- Sets the friction of a ball joint under a camera platform, once, at the maker's.
- Datum: sphere centre, z toward the ball, whose centre is at z = 7.
- Housing: aluminium, M26 × 1 thread from z = 0 to 7.5, shoulder at z = 9.5.
- A plastic seat, 21.8 mm across, slides behind the ball. Its back is at z = −4 and its spring face at z = −3. The plug must guide it.
- Spring: 17 mm across, 15.2 mm free, 24 N/mm. It should press with 89 N, adjustable from 53 to 157 N.
- Below, a well 26.4 mm across ends at z = −19, with a 10 mm hole for a key. Two brass-tipped set screws press on the plug's side near z = −6.
- A 4 mm hex key must pass through to the ball's stud.
- Indoors; 200 a year.

For 89 N the spring must stand at 15.2 − 89/24 = 11.5 mm, so the plug's floor lies at z = −14.5. One turn of the M26 × 1 thread moves it 1 mm and changes the thrust by 24 N, fine enough to set by a force gauge.

The plug is a cup, turned from brass C360, which runs freely in an aluminium thread. Its 22 mm bore surrounds the whole back of the seat and guides it. A step at z = −6.8 lets the plug advance 2.8 mm before it meets the seat, which ends the range at about 157 N. The spring stands in a 17.5 mm pocket.

The floor is 3 mm thick with an 8 mm broached hexagon right through. It takes the setting key, and the smaller key passes through it. The back, at z = −17.5, leaves 1.5 mm to unscrew, down to 53 N. The thread runs from z = −10 to 5.5, so the set screws land on it.

CAD program (FreeCAD, mm):

```python
"""Preload plug. Sets a foot joint's friction, once, at the maker's."""

import math

import FreeCAD as App
import Part
from FreeCAD import Vector

PIVOT = 7  # from a sphere's centre to its ball's centre
EDGE, LEAD = 0.3, 0.5  # broken edge, lead-in chamfer
SEAT_BORE = 22
PLUG_THREAD = 26
BROACH_PILOT = 0.1
REAR_SEAT_BACK = 11
REAR_RECESS_FLOOR = 10
SEAT_BACK = PIVOT - REAR_RECESS_FLOOR
SEAT_SPRING_L = 11.5
PLUG_TRAVEL = 2.8
PLUG_STEP = PIVOT - REAR_SEAT_BACK - PLUG_TRAVEL
PLUG_FLOOR = SEAT_BACK - SEAT_SPRING_L
PLUG_RIM, PLUG_THREAD_END, PLUG_BACK = 5.5, -10, -17.5
PLUG_SPRING_BORE, PLUG_TAIL_D, PLUG_KEY = 17.5, 21, 8


def turned(*points):
    """A solid of revolution about z through (radius, z) points."""
    outline = [Vector(x, 0, z) for x, z in points]
    face = Part.Face(Part.makePolygon(outline + outline[:1]))
    return face.revolve(Vector(0, 0, 0), Vector(0, 0, 1), 360)


rim = PLUG_RIM

r, tail, bore, pocket = PLUG_THREAD / 2, PLUG_TAIL_D / 2, SEAT_BORE / 2, PLUG_SPRING_BORE / 2
cup = turned((0, PLUG_BACK), (tail - EDGE, PLUG_BACK), (tail, PLUG_BACK + EDGE), (tail, PLUG_THREAD_END), (r - LEAD, PLUG_THREAD_END), (r, PLUG_THREAD_END + LEAD),
             (r, rim - LEAD), (r - LEAD, rim), (bore + EDGE, rim), (bore, rim - EDGE), (bore, PLUG_STEP),
             (pocket + LEAD, PLUG_STEP), (pocket, PLUG_STEP - LEAD), (pocket, PLUG_FLOOR), (0, PLUG_FLOOR))

corner = PLUG_KEY / 2 / math.cos(math.pi / 6)
hexagon = [Vector(corner * math.cos(i * math.pi / 3), corner * math.sin(i * math.pi / 3), PLUG_BACK) for i in range(6)]
key = Part.Face(Part.makePolygon(hexagon + hexagon[:1])).extrude(Vector(0, 0, -PLUG_BACK))
pilot = Part.makeCylinder((PLUG_KEY + BROACH_PILOT) / 2, -PLUG_BACK, Vector(0, 0, PLUG_BACK))
plug = cup.cut(key).cut(pilot).removeSplitter()

result = plug
Part.show(result)
```
